Left side plate of a toy's drive, inner face 3.2 from the midplane. From the middle crank's axis, y rearward, z up, in mm:

- Acetal crank axles 2.0 at y −13.19, 0, 13.19; acetal idler axle 1.5 at (6.59, 0.31).
- Steel shaft 1.5 at (−6.59, 0.31), turning; steel pin 1.0 at (−0.52, 2.89), fixed.
- Motor 8 high, 6 wide, 15 long, on the midplane at z 2.89, from y 5.3 back.
- Opposite half: meets at the midplane, 1.16 sockets at (−13.6, 5.2), (11.2, −2.7).
- Gear cover: 1.2 thick, 3.1 outboard of the inner face, 1.16 holes at y ±6.59, z −3.5 and 3.95.
- Floor at z −4.9, slots 3.1 × 1.3 at y −11.5, 14.5; ceiling z 8.3.
- Nut to hold down: y 20.2, top z −3.6.
- Cranks are timed by pins through their 0.9 holes, 2.25 ahead of the front and rear axes, behind the middle one.

Tooth loads stay under 3 N. 300,000 a year.

Moulded PA6 suits a plate that is bearing, motor mount and press fit in one, and acetal axles run well in it. All bearing holes are formed from one side of the mould, so their centres hold.

The plate is 1.2 mm thick. Steel gets 0.06 mm of running play and acetal 0.1 mm, while the fixed pin's bore is 0.02 mm under size. Two ribs reach to the midplane and nip the motor near its ends. The front one is cut away ahead of the motor, where gears turn close to the can.

Two 1.2 mm pegs press into the other half. Four more stand on shoulders that set the cover's distance, so no screws are needed. Tenons locate the plate on the floor, and a small foot stops 0.15 mm above the nut. Three 0.9 mm holes take the timing pins. The front one would break out through a straight front edge by 0.09 mm, so the plate has a round lobe of 2.5 mm diameter about that hole, which leaves 0.8 mm of wall.

The part in CadQuery (millimetres):

```python
"""Left gearbox half. x runs outward from the midplane, y rearward, z up; the middle crank's axis lies at y = 0, z = SEAM_Z."""

import math
import cadquery as cq

DRAFT = 1
WALL = 1.6
THIN = 1.2
FLOOR_Z = 10.7
SEAM_Z = 16.8
HUMP_Z = 26.7
FLOOR_TOP = FLOOR_Z + THIN
DOOR_SCREW = (0, 20.2)
NUT_H = 1.3
PIN_PRESS, SLIP = 0.02, 0.12  # on the diameter: the crown's pin; what only locates
HOLD_GAP = 0.15  # over what a closing half only keeps in place
FINE, COARSE = 0.3, 0.4  # modules: the two fast stages on steel pins; the crank rows, which take the legs' blows
CROWN_PINION_TEETH = 10
WHEEL_TEETH = 34
PINION_TEETH = 9
CRANK_TEETH = 24
FACE = 1.6
MESH = COARSE * (PINION_TEETH + CRANK_TEETH) / 2
PINION_RISE = 90 / (PINION_TEETH + CRANK_TEETH)  # so far above their line, an odd pinion sets two cranks just half a turn apart
IDLER_Y, SHAFT_Z = MESH * math.cos(math.radians(PINION_RISE)), SEAM_Z + MESH * math.sin(math.radians(PINION_RISE))
SHAFT_Y = -IDLER_Y
CRANK_Y = {"front": 2 * SHAFT_Y, "middle": 0, "rear": 2 * IDLER_Y}
CROWN_MESH, CROWN_RISE = FINE * (CROWN_PINION_TEETH + WHEEL_TEETH) / 2, 23
CROWN_Y = SHAFT_Y + CROWN_MESH * math.cos(math.radians(CROWN_RISE))
MOTOR_Z = SHAFT_Z + CROWN_MESH * math.sin(math.radians(CROWN_RISE))
PLAY = 0.15  # at the gears' thrust faces
PIN_PLAY, AXLE_PLAY = 0.06, 0.1  # on the diameter: steel in plastic, acetal in nylon. Opened by them, each mesh keeps a contact ratio over 1.15
PLATE_IN = 3.2
PLATE_OUT = PLATE_IN + THIN
GEAR_X = PLATE_OUT + PLAY
COVER_X = GEAR_X + FACE + PLAY
SHAFT_D = 1.5
PIN_D = 1
AXLE_D = 2
IDLER_AXLE_D = 1.5
TIMING_R, TIMING_D = 2.25, 0.9
GEARBOX_Y = (-15.8, 21.6)
TENONS_Y, TENON_L = (-11.5, 14.5), 3
GEARBOX_PEGS, GEARBOX_PEG_D = [(-13.6, 22), (11.2, 14.1)], 1.2
COVER_PEGS = [(y, z) for y in (SHAFT_Y, IDLER_Y) for z in (13.3, 20.75)]
MOTOR_Y = 5.3
MOTOR_D = 8
MOTOR_FLATS = 6
MOTOR_L = 15
MOTOR_NIP = 0.01
PHASE = {"front": -1, "middle": 1, "rear": -1}  # 1: the left leg stands swept back, the right one forward


def across(x):
    """A workplane across the body at x: its x runs rearward, its y up, its z outward."""
    return cq.Workplane("YZ", origin=(x, 0, 0))


y0, y1 = GEARBOX_Y
top, rear, nut_top = HUMP_Z - WALL - HOLD_GAP, MOTOR_Y + MOTOR_L, FLOOR_TOP + NUT_H + HOLD_GAP

tenons = (
    across(PLATE_IN)
    .pushPoints([(y, FLOOR_TOP) for y in TENONS_Y])
    .rect(TENON_L, 2 * THIN - 0.2)
    .extrude(THIN)
    .edges("|X and <Z")
    .chamfer(0.4)
)
# a lobe keeps a wall round the front timing hole, which would break out through the straight edge
lobe = (
    across(PLATE_IN)
    .pushPoints([(CRANK_Y["front"] + PHASE["front"] * TIMING_R, SEAM_Z)])
    .circle(TIMING_D / 2 + 0.8)
    .extrude(THIN)
)
axle_holes = (
    across(PLATE_IN)
    .pushPoints([(y, SEAM_Z) for y in CRANK_Y.values()])
    .circle((AXLE_D + AXLE_PLAY) / 2)
    .extrude(THIN)
)
# a pin through each crank's timing hole and one of these sets the two tripods half a turn apart
timing_holes = (
    across(PLATE_IN)
    .pushPoints([(y + PHASE[kind] * TIMING_R, SEAM_Z) for kind, y in CRANK_Y.items()])
    .circle(TIMING_D / 2)
    .extrude(THIN)
)
half = (
    across(PLATE_IN)
    .polyline([(y0, FLOOR_TOP), (y1 - 3.2, FLOOR_TOP), (y1, FLOOR_TOP + 3.2), (y1, top), (y0 + 2, top), (y0, top - 2)])
    .close()
    .extrude(THIN)
    .union(tenons)
    .union(lobe)
    .cut(axle_holes)
    .cut(timing_holes)
)

# the shaft's and the crown pin's holes, countersunk from the inner face
inner_face = cq.Workplane(cq.Plane(origin=(PLATE_IN, 0, 0), xDir=(0, -1, 0), normal=(-1, 0, 0)))
half = (
    half.copyWorkplane(inner_face)
    .pushPoints([(-SHAFT_Y, SHAFT_Z)])
    .cskHole(SHAFT_D + PIN_PLAY, SHAFT_D + 0.3, 90, THIN)
)
half = (
    half.copyWorkplane(inner_face)
    .pushPoints([(-CROWN_Y, MOTOR_Z)])
    .cskHole(PIN_D - PIN_PRESS, PIN_D + 0.3, 90, THIN)
)

cover_posts = across(PLATE_OUT).pushPoints(COVER_PEGS).circle(GEARBOX_PEG_D / 2 + 0.5).extrude(COVER_X - PLATE_OUT)
cover_pegs = (
    across(COVER_X)
    .pushPoints(COVER_PEGS)
    .circle(GEARBOX_PEG_D / 2)
    .extrude(THIN)
    .faces(">X")
    .edges()
    .chamfer(0.2)
)
half = half.union(cover_posts).union(cover_pegs)

# cradle: a rib at each end nips the can, and two posts
rib_h = MOTOR_D + 2.5
ribs = (
    across(PLATE_IN)
    .pushPoints([(y, top - rib_h / 2) for y in (MOTOR_Y + 0.15, rear - 0.15)])
    .rect(2.5, rib_h)
    .extrude(-PLATE_IN, taper=DRAFT)
)
posts = (
    across(PLATE_IN)
    .pushPoints(GEARBOX_PEGS)
    .circle(GEARBOX_PEG_D / 2 + 0.9)
    .extrude(-PLATE_IN, taper=DRAFT)
)
can_place = (0, MOTOR_Y - SLIP / 2, MOTOR_Z)
can = (
    cq.Workplane("XZ", origin=can_place)
    .circle(MOTOR_D / 2 - MOTOR_NIP)
    .extrude(-MOTOR_L - SLIP)
    .intersect(
        cq.Workplane("XZ", origin=can_place)
        .rect(MOTOR_FLATS - 2 * MOTOR_NIP, 2 * MOTOR_D)
        .extrude(-MOTOR_L - SLIP)
    )
)
# the crown and the motor's pinion turn close to the can
front_gap = cq.Workplane(origin=(0, MOTOR_Y - 4, MOTOR_Z)).box(
    2 * PLATE_IN, 4, MOTOR_FLATS - 0.6, centered=(True, False, True)
)
rear_gap = cq.Workplane(origin=(0, rear, MOTOR_Z)).box(
    MOTOR_FLATS - 1.6, 3, 2 * MOTOR_D, centered=(True, False, True)
)
half = half.union(ribs).union(posts).cut(can).cut(front_gap).cut(rear_gap)

idler_hole = (
    across(0)
    .pushPoints([(IDLER_Y, SHAFT_Z)])
    .circle((IDLER_AXLE_D + AXLE_PLAY) / 2)
    .extrude(PLATE_OUT)
)
half = half.cut(idler_hole)

# a foot keeps the door's nut in its pocket; the leads run between the two feet
foot = (
    across(PLATE_OUT)
    .pushPoints([(DOOR_SCREW[1] - 0.4, nut_top + 1.8 / 2)])
    .rect(2.2, 1.8)
    .extrude(-(PLATE_OUT - 1))
)
gearbox_pegs = (
    across(0)
    .pushPoints(GEARBOX_PEGS)
    .circle(GEARBOX_PEG_D / 2)
    .extrude(-2.2)
    .faces("<X")
    .edges()
    .chamfer(0.2)
)
half = half.union(foot).union(gearbox_pegs)

result = half
```
